- Links a robot's turret to the rocker at its elbow and stays parallel to the lower arm, which keeps the wrist level.
- Datum: the rod's middle plane. Two pivots, 1,150 apart.
- Each pivot is a 30 mm stud with two taper roller bearings, 62 outside, their outer faces 38 apart, with a seal of 62 x 7 and a cap. Both brackets stand on the inner side, with faces at 29.
- A drive housing passes on the inner side, with its face at 24. With the arm fully forward a motor's neck comes within 45 of the rod's centre line.
- Push and pull of 8 kN, reversing with every move. Play at the ends would show as a tilting gripper.
- Abrasive dust; 60 needed a year.

Stiffness and true eyes matter more than strength. The rod is 56 deep and 34 thick, about 1,900 mm². Under 8 kN it sees 4 MPa and stretches 0.03 mm. It would buckle sideways only at some 230 kN.

The thickness leaves 7 to the drive housing, and the depth leaves 17 to the motor's neck.

I cast it in ductile iron, with the eyes cored. One pattern gives shank and eyes in a piece, where a welded rod would have to be straightened before boring. The eyes are 96 across and 54 wide, which leaves 2 to the brackets.

Each eye is bored from both sides to 62, less 0.04 for a press fit, down to a lip 3.5 wide. The cups bear on that lip, so the locknut on the stud can take out all play. The outer ends of the same bores hold seal and cap against the dust.

The model, in FreeCAD:

```python
"""Rear levelling rod."""

import math
import FreeCAD as App
import Part
from FreeCAD import Vector

LOWER_ARM = 1150
STOCK = 4
LEAD_IN = 0.8
P7 = 0.04
OD, WIDTH, SEAL, EYE = 62, 17.25, 7, 27  # 30206
CUP_SHOULDER = 10
LEVEL_ROD_DEPTH, LEVEL_ROD_HALF, LEVEL_EYE = 28, 17, 48
DRAFT = math.tan(math.radians(2))


def outline(length, z, inset):
    """A wire round both eyes and through the rounded corners of the rod, moved inwards by inset."""
    r = LEVEL_EYE - 6
    slope = math.asin(r / math.hypot(110, LEVEL_ROD_DEPTH)) - math.atan2(LEVEL_ROD_DEPTH, 110)
    x, y = 110 + 300 * math.tan(slope / 2), LEVEL_ROD_DEPTH + 300
    eye, neck = r - inset, 300 + inset
    points = [(eye * math.sin(slope), eye * math.cos(slope))]
    points += [(x - neck * math.sin(a), y - neck * math.cos(a)) for a in (slope, slope / 2, 0)]
    tl = [Vector(px, py, z) for px, py in points]
    tr = [Vector(length - px, py, z) for px, py in points]
    br = [Vector(length - px, -py, z) for px, py in points]
    bl = [Vector(px, -py, z) for px, py in points]
    curves = [
        Part.LineSegment(tl[0], tl[1]),
        Part.Arc(tl[1], tl[2], tl[3]),
        Part.LineSegment(tl[3], tr[3]),
        Part.Arc(tr[3], tr[2], tr[1]),
        Part.LineSegment(tr[1], tr[0]),
        Part.Arc(tr[0], Vector(length + eye, 0, z), br[0]),
        Part.LineSegment(br[0], br[1]),
        Part.Arc(br[1], br[2], br[3]),
        Part.LineSegment(br[3], bl[3]),
        Part.Arc(bl[3], bl[2], bl[1]),
        Part.LineSegment(bl[1], bl[0]),
        Part.Arc(bl[0], Vector(-eye, 0, z), tl[0]),
    ]
    return Part.Wire([c.toShape() for c in curves])


def drafted(half, height, edge):
    """The upper half with rounded outer edges, and its mirror image below the parting."""
    half = half.makeFillet(edge, [e for e in half.Edges if e.CenterOfMass.z > height - 0.01])
    return half.fuse(half.mirror(Vector(0, 0, 0), Vector(0, 0, 1)))


def seat_cutter(x):
    """Cup seats from both sides, with a shoulder between them, and the milled faces of the eye."""
    face = LEVEL_EYE + 2
    cup = (OD - P7) / 2
    bore = (OD - CUP_SHOULDER) / 2
    shoulder = EYE - (SEAL + 1 + WIDTH)
    upper = [
        (0, EYE + 3 * STOCK),
        (face, EYE + 3 * STOCK),
        (face, EYE),
        (cup + LEAD_IN, EYE),
        (cup, EYE - LEAD_IN),
        (cup, shoulder),
        (bore + LEAD_IN, shoulder),
        (bore, shoulder - LEAD_IN),
    ]
    points = [Vector(r, 0, z) for r, z in upper + [(r, -z) for r, z in upper[::-1]]]
    profile = Part.Face(Part.makePolygon(points + points[:1]))
    cutter = profile.revolve(Vector(0, 0, 0), Vector(0, 0, 1), 360)
    return cutter.translated(Vector(x, 0, 0))


def levelling_rod_casting(length):
    web = Part.makeLoft(
        [outline(length, 0, 0), outline(length, LEVEL_ROD_HALF, LEVEL_ROD_HALF * DRAFT)], True, True
    )
    web = drafted(web, LEVEL_ROD_HALF, 8)
    height = EYE + STOCK
    eye = drafted(Part.makeCone(LEVEL_EYE, LEVEL_EYE - height * DRAFT, height), height, 7)
    return web.multiFuse([eye, eye.translated(Vector(length, 0, 0))]).removeSplitter()


rod = levelling_rod_casting(LOWER_ARM)
for x in (0, LOWER_ARM):
    rod = rod.cut(seat_cutter(x))

result = rod.removeSplitter()
Part.show(result)
```
